An infrared receiver on top of a toy robot's head needs a window that also holds it in place. Heights here are from the head's centre, on its upright axis. The receiver is 6 mm wide, 3 deep and 7 high; it stands from 37.5 to 44.5, looks forward and has three leads below. The black crown round the window has a hole of 27.1 mm that narrows upward by 0.6° a side; its collar's underside lies at 37.3, and its top surface meets the hole at 41.4 in front and 42.9 at the sides. Children can press on the window and knock it. The yearly number is 100,000.

Polycarbonate passes infrared and stands knocks, so window and holder become one clear blue moulding. A cylinder of 27 mm rises through the crown and closes in a low dome at 48, with walls of 1.4 mm. That keeps the roof about 2 mm above the receiver and lifts the window clear of the crown on all sides.

A flange 1.3 mm thick and 29.6 across meets the collar from below. A push from outside therefore loads the glued joint, while a pull only draws the flange against the collar. Two ribs hang from the roof, 6.1 mm apart at their mouth; their draft narrows the slot a little, so it centres the receiver until the glue sets. Parting line and gate lie on the flange, out of sight.

The part in OpenSCAD (millimetres):

```openscad
// Dome.

$fn = 96;

eps = 1;
rib = 1.3;
draft = 0.6;  // degrees, on ribs, bosses and bores
far = 70;  // a feature that runs on to the wall
lens_wall = 1.4;
dome_r = 13.5;
dome_base = 36;
dome_rim = 43;
dome_top = 48;
dome_flange = 1.3;
receiver = [6, 3, 7];
receiver_z = 37.5;

flange_face = dome_base + dome_flange;
inner = dome_r - lens_wall;

// Profile of a spherical cap, from its rim at radius r up to its top on the axis.
function cap(r, rim, top, steps = 24) =
    let (h = top - rim, R = (r * r + h * h) / (2 * h), a = asin(r / R))
    [for (i = [0 : steps]) let (t = a * (1 - i / steps)) [R * sin(t), top - R + R * cos(t)]];

// A rib centred on the z axis: its tip is at z = 0, and it widens toward the root.
module drafted_rib(size, length) {
    grow = 2 * length * tan(draft);
    linear_extrude(height = length, scale = [1 + grow / size.x, 1 + grow / size.y])
        square(size, center = true);
}

module room() {
    difference() {
        rotate_extrude()
            polygon(concat(
                [[0, dome_base - eps], [inner, dome_base - eps]],
                cap(inner - 0.15, dome_rim - 0.7, dome_top - lens_wall)
            ));
        for (s = [1, -1])  // the receiver's slot
            translate([s * (receiver.x / 2 + 0.05 + rib / 2), 0, receiver_z])
                drafted_rib([rib, receiver.y + 1], far - receiver_z);
    }
}

module dome() {
    difference() {
        rotate_extrude()
            polygon(concat(
                [
                    [0, dome_base],
                    [dome_r + rib, dome_base],
                    [dome_r + rib, flange_face],
                    [dome_r, flange_face]
                ],
                cap(dome_r - 0.06, dome_rim, dome_top)
            ));
        room();
    }
}

dome();
```
